- Takes torque from a gearmotor to a belt pulley on a tracked robot: 25 N m steady, 50 N m peak, both ways, at 133 rpm.
- Datum: the gearbox's mounting face; distances outward in mm.
- Gearbox: 16 mm bore reaching 29 inward, keyway for a 5 x 5 key; its output sleeve stands out to +2.
- Two 6005 bearings (bore 25, inner ring 32 outside) at +8 to +20 and +48.5 to +60.5, with a spacer between them.
- A seal's sleeve at +60.5 to +69.5.
- Pulley hub: bore 25, +69.5 to +101.5, keyway for an 8 x 7 key. A washer and an M8 bolt hold it from outside.
- Belt pull: up to 1,500 N across the shaft at +79.5.
- Two a year.

One collar does all the locating. It is 31 mm across, from +3 to +8: clear of the gearbox's sleeve, and small enough to touch only the bearing's inner ring. The end bolt pulls pulley, sleeve, bearings and spacer against it. The shaft stops at +101, half a millimetre inside the hub, so the washer presses on the pulley and not on the shaft.

The stub in the gearbox is the weak section. It is 16 mm with a 3 mm keyseat; on the 13 mm left, 50 N m gives 116 MPa of shear. That calls for C45 and not mild steel. At the outer bearing the belt's 1,500 N acts 25 mm away, and the 25 mm journal sees only 24 MPa in bending.

The shaft is turned from both ends, and the closed keyseats are milled. The M8 thread is 16 mm deep.

The model, in OpenSCAD:

```openscad
// Drive shaft.

$fn = 96;
eps = 0.01;

DRIVE_BEARING = [25, 32, 47, 12];  // 6005
DRIVE_SEATS = [8, 48.5];           // seats from the gearbox's face
SLEEVE_L = 9;
PULLEY_HUB_L = 32;
STUB_D = 16;
STUB_L = 28;
PULLEY_KEY = [8, 7, 25, 4];        // width, height, length, depth in the shaft
STUB_KEY = [5, 5, 20, 3];
PITCH = 1.25;                      // M8

PULLEY_SEAT = DRIVE_SEATS[1] + DRIVE_BEARING[3] + SLEEVE_L;
PULLEY_KEY_Z = PULLEY_SEAT + PULLEY_HUB_L / 2;
STUB_KEY_Z = -STUB_L / 2;

r = DRIVE_BEARING[0] / 2;
end = PULLEY_SEAT + PULLEY_HUB_L - 0.5;
stub_r = STUB_D / 2 - 0.015;
collar_r = 15.5;

// A hole that goes down from the origin.
module hole(d, depth) {
    translate([0, 0, -depth]) cylinder(d = d, h = depth + eps);
}

// Blind thread, drilled three pitches deeper.
module tapped(m, pitch, depth) {
    hole(m, depth);
    hole(round((m - pitch) * 10) / 10, depth + 3 * pitch);
}

// A closed keyseat on the +x side of a shaft of radius r.
module keyseat(key, r, z) {
    width = key[0];
    length = key[2];
    depth = key[3];
    translate([r - depth, 0, z])
        rotate([0, 90, 0])
            linear_extrude(depth + 1)
                hull()
                    for (side = [-1, 1])
                        translate([side * (length - width) / 2, 0])
                            circle(d = width);
}

difference() {
    rotate_extrude()
        polygon([
            [0, -STUB_L],
            [stub_r - 1, -STUB_L],
            [stub_r, -STUB_L + 1],
            [stub_r, 3],
            [collar_r - 0.5, 3],
            [collar_r, 3.5],
            [collar_r, DRIVE_SEATS[0]],
            [r, DRIVE_SEATS[0]],
            [r, end - 1],
            [r - 1, end],
            [0, end]
        ]);
    translate([0, 0, end]) tapped(8, PITCH, 16);
    keyseat(PULLEY_KEY, r, PULLEY_KEY_Z);
    keyseat(STUB_KEY, STUB_D / 2, STUB_KEY_Z);
}
```
